Design the open trough that forms the lower frame of a delivery robot. From the robot's centre on the ground, x runs rearward, y right, z up. End plates close it, flush with x −228 and 308. A flat plate lies on it at z 280, with M5 screws at x −180 to 270 every 90, y ±156.5. Through both sides pass 45 mm aluminium tubes, to be welded, at x ±72.1, z 151.3. On the outer faces, y ±140, sit spring towers (M6 at x ±210; z 133, 218, 243), an M16 socket (−60, 215) and an M8 socket (−130, 245). Each tower brings 1.66 kN off a kerb. The floor carries battery pillars (M5: 0, ±116) and electronics (M4: −200 and −120, −116 and 16; −188 and −128, 49 and 111; 150, −101, −49, 17, 93; 215, 57, 93). It wades 80 mm puddles. 300 a year.

The trough needs a watertight floor, two stiff sides and a ledge for the plate. One sheet with four bends gives all three without a seam along the floor. I take 3 mm 5052-H32, which bends at a 4 mm inside radius and welds well, and laser cut it.

The floor's underside lies at z 112, clear of an 80 mm puddle. The sides stand at y ±140, where the towers bolt on, and carry their load as upright webs 168 mm high. The flanges reach out to y ±166. Their holes are 6.4 mm, for clinch nuts, because 3 mm of aluminium is thin for an M5 thread that is opened in service.

The tube holes are 45.3 mm: 0.15 mm all round lets the tube slide through and still leaves a tight joint to weld. Their lower edge stays about 10 mm above the floor's bend. All other holes are plain clearance holes, so screws and sockets can be sealed against flat faces.

CAD program (CadQuery, mm):

```python
"""Chassis box."""

import math
import cadquery as cq

CLEAR = {2.5: 2.9, 3: 3.4, 4: 4.5, 5: 5.5, 6: 6.6, 8: 9}  # clearance holes
SHEET, BEND_R = 3, 4  # bent aluminium and steel
BOX_X0, BOX_X1, BOX_HALF, BOX_Z, BOX_FLANGE_Y = -228, 308, 140, 112, 166
PLATE_Z = 280
BOX_BOLTS = [(x, y) for x in range(-180, 271, 90) for y in (-156.5, 156.5)]
AXLE_X = 210
WHEEL_R = 127
ARM_L = 140
ARM_SLOPE = 10
PIVOT_X, PIVOT_Z = AXLE_X - ARM_L * math.cos(math.radians(ARM_SLOPE)), WHEEL_R + ARM_L * math.sin(math.radians(ARM_SLOPE))
CROSS_D = 45
MOUNT_SCREWS_Z = (133, 218, 243)
MOTOR_LEAD_X = -60
MOTOR_LEAD_Z = 215
BRAKE_LEAD_X = -130
BRAKE_LEAD_Z = 245
MOTOR_PLUG = (16, 13, 38)
BRAKE_PLUG = (8, 9, 28)
STRAP_BOLT_Y = 116
UNITS = {  # bought boxes: middle, length, width, height, screw holes from the middle
    "driver": ((-160, -50), 97, 150, 31, [(x, y) for x in (-40, 40) for y in (-66, 66)]),
    "contactor": ((150, -75), 44, 64, 58, [(0, -26), (0, 26)]),
    "fuses": ((150, 55), 50, 90, 36, [(0, -38), (0, 38)]),
    "converter": ((-188, 80), 58, 74, 32, [(0, -31), (0, 31)]),
    "stabiliser": ((-128, 80), 42, 74, 22, [(0, -31), (0, 31)]),
    "diode": ((215, 75), 40, 50, 30, [(0, -18), (0, 18)]),
    "computer": ((-252, -112), 105, 130, 56, [(x, y) for x in (-40, 40) for y in (-71, 71)]),
    "router": ((-252, 150), 84, 74, 26, [(0, -43), (0, 43)]),
    "speaker": ((-323, 0), 36, 70, 20, [(0, -41), (0, 41)]),
}
IN_BOX = ("driver", "contactor", "fuses", "converter", "stabiliser", "diode")
SIDES = (-1, 1)


def unit_holes(*names):
    return [(UNITS[n][0][0] + x, UNITS[n][0][1] + y) for n in names for x, y in UNITS[n][4]]


def pegs(spots, z, d):
    """Round pegs through a level sheet whose underside is at z."""
    return cq.Workplane("XY", origin=(0, 0, z)).pushPoints(spots).circle(d / 2).extrude(SHEET)


def cross_pegs(spots, d):
    """Round pegs through both side walls, at spots (x, z)."""
    return cq.Workplane("XZ").pushPoints(spots).circle(d / 2).extrude(BOX_HALF, both=True)


MOUNT_SCREWS = [(end * AXLE_X, z) for end in (-1, 1) for z in MOUNT_SCREWS_Z]
STRAP_BOLTS = [(0, side * STRAP_BOLT_Y) for side in SIDES]

outer_r = BEND_R + SHEET
inner_y = BOX_HALF - SHEET

# half of the bent section, then its mirror image
part = (
    cq.Workplane("YZ", origin=(BOX_X0, 0, 0))
    .moveTo(0, BOX_Z)
    .lineTo(BOX_HALF - outer_r, BOX_Z)
    .tangentArcPoint((outer_r, outer_r))
    .lineTo(BOX_HALF, PLATE_Z - outer_r)
    .tangentArcPoint((BEND_R, BEND_R))
    .lineTo(BOX_FLANGE_Y, PLATE_Z - SHEET)
    .lineTo(BOX_FLANGE_Y, PLATE_Z)
    .lineTo(inner_y + outer_r, PLATE_Z)
    .tangentArcPoint((-outer_r, -outer_r))
    .lineTo(inner_y, BOX_Z + outer_r)
    .tangentArcPoint((-BEND_R, -BEND_R))
    .lineTo(0, BOX_Z + SHEET)
    .close()
    .extrude(BOX_X1 - BOX_X0)
    .mirror("XZ", union=True)
)

part = (
    part.cut(cross_pegs([(-PIVOT_X, PIVOT_Z), (PIVOT_X, PIVOT_Z)], CROSS_D + 0.3))
    .cut(cross_pegs([(MOTOR_LEAD_X, MOTOR_LEAD_Z)], MOTOR_PLUG[0] + 0.3))
    .cut(cross_pegs([(BRAKE_LEAD_X, BRAKE_LEAD_Z)], BRAKE_PLUG[0] + 0.3))
    .cut(cross_pegs(MOUNT_SCREWS, CLEAR[6]))
    .cut(pegs(BOX_BOLTS, PLATE_Z - SHEET, 6.4))  # for clinch nuts
    .cut(pegs(unit_holes(*IN_BOX), BOX_Z, CLEAR[4]))
    .cut(pegs(STRAP_BOLTS, BOX_Z, CLEAR[5]))
)

result = part
```
